- Closes the front of a robot's round body, carries the forward camera and its window, and lets the speaker be heard.
- Datum: body axis and floor (z). The body skin has radius 213, with an opening 88 wide from z 364 to 494.
- The skin offers four radial Ø3.4 holes at x ±53, z 438 and 478, reached from inside.
- Camera: barrel Ø14, body 26 × 26 × 9 behind it, clamped by a ring nut on a 3 mm wall. It looks 12° upward through a point 240 in front of the axis at z 478.
- Window: 142 × 45 × 2, square to the camera and centred on it.
- Speaker: 64 wide, inside the skin, top at z 394.
- A sensor hood 115 wide starts at z 527 above. Stay between z 317 and 601, and within 278 of the axis.
- Indoors, 20 a year, no load but its own parts.

The panel has to turn a round body into a flat, tilted seat for the window. At 20 a year a mould for that shape makes no sense, so it is printed in PA12 and painted.

Most of it is a curved skin 2.4 mm thick that lies on the body with 0.1 mm of play. A wedge grows out of it between z 400 and 506 and ends in the 142 × 45 flat. Behind the flat is a 3 mm wall with a 14.3 mm hole for the camera barrel, and a room 92 mm wide for the camera body.

The wedge stays solid on both sides of that room. The four screws come from inside the body and bite about 11 mm deep there, so no head shows in front. Of the eight slanted slots at z 380, the middle four lie over the opening in the skin and pass the sound; the outer four only continue the pattern. A shallow recess behind them takes a mesh. The top edge is cut out 116.2 mm wide, which leaves 0.6 mm each side of the hood.

The part in FreeCAD (millimetres):

```python
"""Front panel."""

import FreeCAD as App
import Part
from FreeCAD import Vector
from math import sqrt

DRUM_R = 213
DRUM_Z = 317
BAND_Z = 601
PANEL_T, PANEL_W, PANEL_Z, PANEL_KNEE_Z, PANEL_TOP_Z = 2.5, 171, 349, 558, 578
WEDGE_W, WEDGE_Z, WEDGE_TOP_Z = 160, 400, 506
WINDOW_W = 142
WINDOW_H = 45
WINDOW_Y = -240
WINDOW_Z = 478
WINDOW_LEAN = 12
STRIPES_W, STRIPES_H, STRIPES_Z, STRIPE_W, STRIPE_PITCH, STRIPE_RUN = 155, 23, 380, 10, 22.5, 16
HOOD_PLATE_W = 115
HOOD_Z = 527
WALL = 3
SEAM = 0.6
NOTCH_W = 88
BEHIND_Y = 196
PILOT = 2.3  # for 2.9 tapping screws in nylon and in aluminium sheet


def corners_of(width, depth, centre=(0, 0)):
    return [(centre[0] + i * width / 2, centre[1] + j * depth / 2) for i, j in ((-1, -1), (1, -1), (1, 1), (-1, 1))]


def leaning(y, z, lean):
    """A frame on a front face that leans back by so many degrees: X across, Y up the face, Z out of it."""
    return App.Placement(Vector(0, y, z), App.Rotation(Vector(1, 0, 0), 90 - lean))


def prism(points, direction):
    return Part.Face(Part.makePolygon([*points, points[0]])).extrude(direction)


def disc(d, start, end):
    return Part.makeCylinder(d / 2, end - start, Vector(0, 0, start))


WINDOW = leaning(WINDOW_Y, WINDOW_Z, WINDOW_LEAN)
FRONT_BOLTS = corners_of(106, 40, (0, 458))


def front(points):
    """A block through the front face, 150 to 250 before the centre, from points (x, z)."""
    return prism([Vector(x, -150, z) for x, z in points], Vector(0, -100, 0))


def rounded(block, radius):
    """Rounds the edges of a front block that run from front to back."""
    return block.makeFillet(radius, [e for e in block.Edges if e.BoundBox.YLength > 99])


def drum_y(x, radius=DRUM_R):
    return sqrt(radius ** 2 - x ** 2)


ON_DRUM_R = DRUM_R + 0.1
PANEL_R = DRUM_R + PANEL_T


def wedge_section(z, half, y, foot, back):
    """A level cut through the window's wedge: flat in front at y, or bowed like the drum where y is None."""
    bow = PANEL_R - 0.4
    edge = drum_y(half, bow) if y is None else y
    left, right = Vector(-half, -edge, z), Vector(half, -edge, z)
    if y is None:
        face_edge = Part.Arc(left, Vector(0, -bow, z), right).toShape()
    else:
        face_edge = Part.LineSegment(left, right).toShape()
    rest = Part.makePolygon([right, Vector(foot, -back, z), Vector(-foot, -back, z), left])
    return Part.Wire([face_edge, *rest.Edges])


LENS_HOLE, MESH_T = 14.3, 0.6


def drum_patch(width, height, z, inner, outer, corner=2):
    """A piece of a drum's wall on the front face."""
    patch = rounded(front(corners_of(width, height, (0, z))), corner)
    return patch.common(disc(2 * outer, DRUM_Z, BAND_Z)).cut(disc(2 * inner, DRUM_Z, BAND_Z))


outer, half, foot = PANEL_R, PANEL_W / 2, WEDGE_W / 2
low, high = (WINDOW.multVec(Vector(0, y, 0)) for y in (-WINDOW_H / 2, WINDOW_H / 2))
root = drum_y(foot + 1, DRUM_R - 2)

panel = rounded(front([(-half, PANEL_Z), (half, PANEL_Z), (half, PANEL_KNEE_Z), (half - 23, PANEL_TOP_Z), (23 - half, PANEL_TOP_Z), (-half, PANEL_KNEE_Z)]), 4)
panel = panel.cut(front(corners_of(HOOD_PLATE_W + 2 * SEAM, 100, (0, HOOD_Z - SEAM + 50))))
panel = panel.common(disc(2 * outer, DRUM_Z, BAND_Z))
wedge = Part.makeLoft([wedge_section(WEDGE_Z, foot, None, foot + 1, root), wedge_section(low.z, WINDOW_W / 2, -low.y, foot + 1, root),
                       wedge_section(high.z, WINDOW_W / 2, -high.y, foot + 1, root), wedge_section(WEDGE_TOP_Z, foot, None, foot + 1, root)], True, True)
panel = panel.fuse(wedge).removeSplitter()

# the room behind the window
corners = [WINDOW.multVec(Vector(0, y, -WALL)) for y in (1 - WINDOW_H / 2, WINDOW_H / 2 - WALL)]
room = [(-BEHIND_Y, WEDGE_Z + 8), (-DRUM_R, WEDGE_Z + 8), *[(p.y, p.z) for p in corners], (-BEHIND_Y, corners[1].z)]
room_half = NOTCH_W / 2 + 2
panel = panel.cut(prism([Vector(-room_half, y, z) for y, z in room], Vector(2 * room_half, 0, 0)))
panel = panel.cut(disc(2 * ON_DRUM_R, DRUM_Z, BAND_Z))

# the speaker's slots
stripes_area = front(corners_of(STRIPES_W, STRIPES_H, (0, STRIPES_Z)))
for k in (-3.5, -2.5, -1.5, -0.5, 0.5, 1.5, 2.5, 3.5):
    stripe = front([(k * STRIPE_PITCH + x + y * STRIPE_RUN / STRIPES_H, STRIPES_Z + y) for x, y in corners_of(STRIPE_W, STRIPES_H)])
    panel = panel.cut(stripe.common(stripes_area))
panel = panel.cut(drum_patch(STRIPES_W + 5, STRIPES_H + 6, STRIPES_Z, DRUM_R - 1, DRUM_R + MESH_T))
panel = panel.cut(drum_patch(56, 26, PANEL_Z, outer - 1, outer + 1))  # the finger notch

for x, z in FRONT_BOLTS:
    panel = panel.cut(Part.makeCylinder(PILOT / 2, 11.5, Vector(x, -drum_y(x), z), Vector(x, -drum_y(x), 0)))
inward = WINDOW.Rotation.multVec(Vector(0, 0, -1))
panel = panel.cut(Part.makeCylinder(LENS_HOLE / 2, WALL + 2, WINDOW.multVec(Vector(0, 0, 1)), inward))

result = panel
Part.show(result)
```
